- Job: the spine under a mobile robot's deck plate. It carries the cross shaft on which both wheel rockers swing, and houses the inner ends of two drive motors.
- Datum: the floor under the robot's centre; x forward, y left, z up.
- Deck plate: underside at z = 174.
- Cross shaft: 20 mm, along y at x = 90, z = 95. It brings up to 1.5 kN a side, through bosses that start at y = ±130.
- Motors: 76 mm round, along y at x = 0, z = 114.5, entering from both sides. They swing with the rockers by up to 3.9° about the shaft. Their plug sockets stand 44 mm from the motor axis and must pass too.
- Castor wheels sweep circles of 103 mm radius about x = ±330, y = ±205.
- Keep 45 mm off the floor.
- Ten a year, indoors.

The tub must stiffen the deck, hold the shaft bosses and let the motors in. One 4 mm sheet of 5052, laser cut and bent twice, makes a channel 260 mm wide and 124 mm deep. Its lower corners need no weld, and the inner bend radius of 6 mm suits this alloy.

The walls' outer faces lie at y = ±130, where the bosses start. The bottom is 50 mm off the floor.

Each motor enters through a 94 mm hole, 9 mm clear all round. At 3.9° the motor's axis, 92 mm from the shaft, moves 6.3 mm, so 2.7 mm remain. The hole also passes the plug sockets. The shaft holes are 21 mm, so that the bosses alone locate the shaft.

The length is 470 mm. The corners at x = ±235 are then 121 mm from the castors' axes and clear the sweeping wheels by 18 mm.

The model, in FreeCAD:

```python
"""Frame tub. Drawn with its x across the base."""

import FreeCAD as App
import Part
from FreeCAD import Vector

FORE = Vector(1, 0, 0)

GROUND_CLEAR = 50
LEDGE_Z = 180
WHEEL_D = 125
AXLE_Z = WHEEL_D / 2
DECK_T = 6
TUB_T = 4
DECK_UNDER = LEDGE_Z - DECK_T
TUB_X = 235
TUB_Y = 130
PIVOT = (90, 95)
SHAFT_D = 20
GEAR_OFFSET = 52
BEND_R = 1.5 * TUB_T  # inside the bend


def block(inset, radius):
    """A block up to the deck, inset from the tub's outside, with its long lower edges rounded."""
    x, z = TUB_Y - inset, GROUND_CLEAR + inset
    box = Part.makeBox(2 * x, 2 * TUB_X, DECK_UNDER - z, Vector(-x, -TUB_X, z))
    edges = [e for e in box.Edges
             if abs(e.CenterOfMass.z - z) < 1e-4 and abs(e.CenterOfMass.y) < 1e-4]
    return box.makeFillet(radius, edges)


def bore(d, y, z):
    """A cutter across the whole tub."""
    return Part.makeCylinder(d / 2, 2 * TUB_Y, Vector(-TUB_Y, y, z), FORE)


tub = block(0, BEND_R + TUB_T).cut(block(TUB_T, BEND_R))
tub = tub.cut(bore(94, 0, AXLE_Z + GEAR_OFFSET))
tub = tub.cut(bore(SHAFT_D + 1, -PIVOT[0], PIVOT[1]))

result = tub.removeSplitter()
Part.show(result)
```
